- Carries torque from a sliding gear to a cam in a toy gearbox, and lets the gear slip when the cam is blocked.
- Datum: the face that meets the gear; distances run to the rear, in mm.
- Gear: acetal, flat-faced, free to be notched between 2 and 9 radius. A spring presses it on with 16 N, plus 6.7 N for each mm it backs off. It can back off 1.2. Friction on its teeth and bore adds about 6 N.
- Slip torque: 0.15 to 0.24 N m. Normal work takes 0.09.
- Shaft: 2.0 steel, pressed in on a knurl, which holds it against the spring's pull; its end must stop at 5.2.
- Gearbox lid: wall from 1.6 to 2.9 with a round hole of 7.2, which is the bearing here.
- Cam: 3 thick, from 3.2 on, slipped on last, with a square hole of 4.26. A stop on the toy's back, 0.4 behind it, keeps it on.
- Greased; 200,000 a year.

The slip torque decides the dogs. I put six of them between 5 and 7.7 mm radius, 0.6 mm high, with flanks of 40°. When they ride up, the spring gives 20 N and friction adds 6. With a friction angle of 8.5° the torque is 26 × 6.35 × tan 48.5° = 190 N mm, or 0.19 N m. That is twice the working load. Steeper flanks would depend more on the grease.

The dogs stand on a disc 16 mm across and 1.4 mm thick, which clears the lid by 0.2 mm. Behind it come a journal of 7 mm for the lid's hole and a square of 4.2 mm for the cam, so the torque never passes through the press fit.

The shaft's hole is 1.98 mm and ends at 5.2 mm. Its floor stops the shaft and so sets the spring's length. Chamfers lead in the shaft and the cam.

It is one moulding in nylon, which is tough at the dogs and runs well against the acetal gear.

CAD program (OpenSCAD, mm):

```openscad
// Clutch ring.

$fn = 96;

LEAD = 0.4;  // chamfer on the square's end
GEAR_LEAD = 0.3;  // chamfer on the journal's end and the bore's mouth
CAM_Y = 6.3;
CAM = 3;
CAM_SQUARE = 4.2;
SHAFT_D = 2;
PRESS = 0.02;
RING_Y = 3.1;
RING_D = 16;
RING = 1.4;
JOURNAL_D = 7;
RING_FLOOR = 1;
DOGS = 6;
CAM_DOGS = [5, 7.7, 0.6, 1.6, 40];  // inner, outer, height, width, flank

CAM_SHAFT_REAR = CAM_Y + CAM - RING_FLOOR;
eps = 0.01;

// The chamfer at the mouth of a bore that runs from z = 0 along Z.
module lead_in(d, lead = LEAD) {
    translate([0, 0, -0.1])
        cylinder(h = lead + 0.2, r1 = d / 2 + lead + 0.1, r2 = d / 2 - 0.1);
}

// A clutch's face teeth, which hang from z = 0.
module dogs(sizes) {
    inner = sizes[0];
    outer = sizes[1];
    height = sizes[2];
    width = sizes[3];
    flare = height / tan(sizes[4]);
    for (k = [0 : DOGS - 1])
        rotate([0, 0, 360 * k / DOGS])
            translate([inner, 0, 0])
                rotate([90, 0, 90])
                    linear_extrude(height = outer - inner)
                        polygon([
                            [-width / 2, -height],
                            [width / 2, -height],
                            [width / 2 + flare, 0],
                            [width / 2 + flare, eps],
                            [-width / 2 - flare, eps],
                            [-width / 2 - flare, 0]
                        ]);
}

module journal() {
    r = JOURNAL_D / 2;
    h = CAM_Y - RING_Y;
    rotate_extrude()
        polygon([[0, 0], [r, 0], [r, h - GEAR_LEAD], [r - GEAR_LEAD, h], [0, h]]);
}

module cam_square() {
    top = CAM_Y - RING_Y + CAM;
    linear_extrude(height = top - LEAD)
        square(CAM_SQUARE, center = true);
    translate([0, 0, top - LEAD])
        linear_extrude(height = LEAD, scale = (CAM_SQUARE - 2 * LEAD) / CAM_SQUARE)
            square(CAM_SQUARE, center = true);
}

difference() {
    union() {
        cylinder(h = RING, d = RING_D);
        dogs(CAM_DOGS);
        journal();
        cam_square();
    }
    // the shaft is pressed in down to the floor of this hole, which sets the spring's length
    translate([0, 0, -eps])
        cylinder(h = CAM_SHAFT_REAR - RING_Y + eps, d = SHAFT_D - PRESS);
    lead_in(SHAFT_D, GEAR_LEAD);
}
```
